- **Job:** centre of a 450 mm barrow wheel; joins six steel spokes to two steel stub axles.
- **Datum:** wheel centre, on the axis.
- **Spokes:** radial in the mid-plane, 60° apart. Ends are 14.06 ±0.025 mm from radius 17.5 to 39, then grow to 14.29 at radius 40.5. Inside radius 15.8 they taper as a 118° cone to a 6 mm flat at radius 13.6.
- **Axles:** one in each end; shank 18.04 js7, 36 mm long, with a cone of 30° a side up to 20 mm at the hub's end face.
- **Bearing blocks:** inner faces 81 mm each side of centre; total side play 1 to 3 mm.
- **Loads:** 1.5 kN at each block, 110 mm from centre; 450 N side thrust; an estimated 46 N m from one spoke.
- **Mass:** 2.5 kg at most.
- **Environment:** rain and mud; joints must be tight and sealed.
- **Number:** 2,000 a year.

The spokes and axles are slightly oversize for 14 mm and 18 mm reamed holes, so I press them in with a sealing compound. Ductile iron stands that stretch, where grey iron could split. Sand casting gives the outer form cheaply.

The belt is 78 mm across, to meet the spokes' full-size ends at radius 39. At 46 N m, 21.5 mm of grip sees 6M/dL² = 43 MPa at its ends. The sockets have a drill-point bottom that matches the spoke's cone.

A 5 mm vent runs from each socket into the bore, so air and compound can't hold a spoke off its seat. The 18 mm bore goes right through, which keeps the axles in line, and each mouth is coned to 20 mm as a stop.

A plain cylinder would be far over 2.5 kg. Hollow flanks down to 37 mm shoulders bring it to about 2.2 kg. The length of 160 mm gives 2 mm of play.

CAD program (CadQuery, mm):

```python
"""Hub."""

from math import radians, tan
import cadquery as cq

HUB_D = 78
HUB_L = 160
BELT_W = 22
BELT_EDGE_R = 12
NECK_D = 46
NECK_Z = 35
FLANK_R = 35
SHOULDER_D = 37
SHOULDER_EDGE_R = 2
BORE_D = 18  # reamed H7 right through, so that both axles lie in line
SOCKET_D = 14  # reamed H7
SOCKET_DEPTH = 23
VENT_D = 5  # from each socket into the bore, for the air and compound that the spoke drives ahead of it
DRILL_POINT = 118
POINT_SLOPE = 1 / tan(radians(DRILL_POINT / 2))
SPOKES = 6
JOURNAL_D = 20  # runs in the barrow's greased plain blocks, bored 20.5
SEAT_ANGLE = 30  # a side
SEAT_L = (JOURNAL_D - BORE_D) / 2 / tan(radians(SEAT_ANGLE))
SPOKE_PITCH = 360 / SPOKES


def hub_body():
    """The hub's outer form."""
    belt, neck, shoulder = (HUB_D / 2, BELT_W / 2), (NECK_D / 2, NECK_Z), (SHOULDER_D / 2, HUB_L / 2)
    upper = [belt, neck, shoulder, (0, HUB_L / 2)]
    lower = [(x, -z) for x, z in reversed(upper)]
    return (
        cq.Workplane("XZ")
        .polyline(lower + upper)
        .close()
        .revolve(360, (0, 0), (0, 1))
        .edges(cq.selectors.RadiusNthSelector(1))  # necks
        .fillet(FLANK_R)
        .edges(cq.selectors.RadiusNthSelector(-1))  # belt edges
        .fillet(BELT_EDGE_R)
    )


hub = hub_body().faces("|Z").edges().fillet(SHOULDER_EDGE_R)

# Bore, with a conical seat at each end
bore = (
    cq.Workplane("XZ")
    .polyline([
        (0, -HUB_L / 2),
        (JOURNAL_D / 2, -HUB_L / 2),
        (BORE_D / 2, -HUB_L / 2 + SEAT_L),
        (BORE_D / 2, HUB_L / 2 - SEAT_L),
        (JOURNAL_D / 2, HUB_L / 2),
        (0, HUB_L / 2),
    ])
    .close()
    .revolve(360, (0, 0), (0, 1))
)
hub = hub.cut(bore)

# Spoke sockets, each ending in the drill's point and a vent
socket_end = HUB_D / 2 - SOCKET_DEPTH
socket = (
    cq.Workplane("XY")
    .polyline([
        (0, 0),
        (0, VENT_D / 2),
        (socket_end - (SOCKET_D - VENT_D) / 2 * POINT_SLOPE, VENT_D / 2),
        (socket_end, SOCKET_D / 2),
        (HUB_D / 2, SOCKET_D / 2),
        (HUB_D / 2, 0),
    ])
    .close()
    .revolve(360, (0, 0), (1, 0))
)
for i in range(SPOKES):
    hub = hub.cut(socket.rotate((0, 0, 0), (0, 0, 1), i * SPOKE_PITCH))

result = hub
```
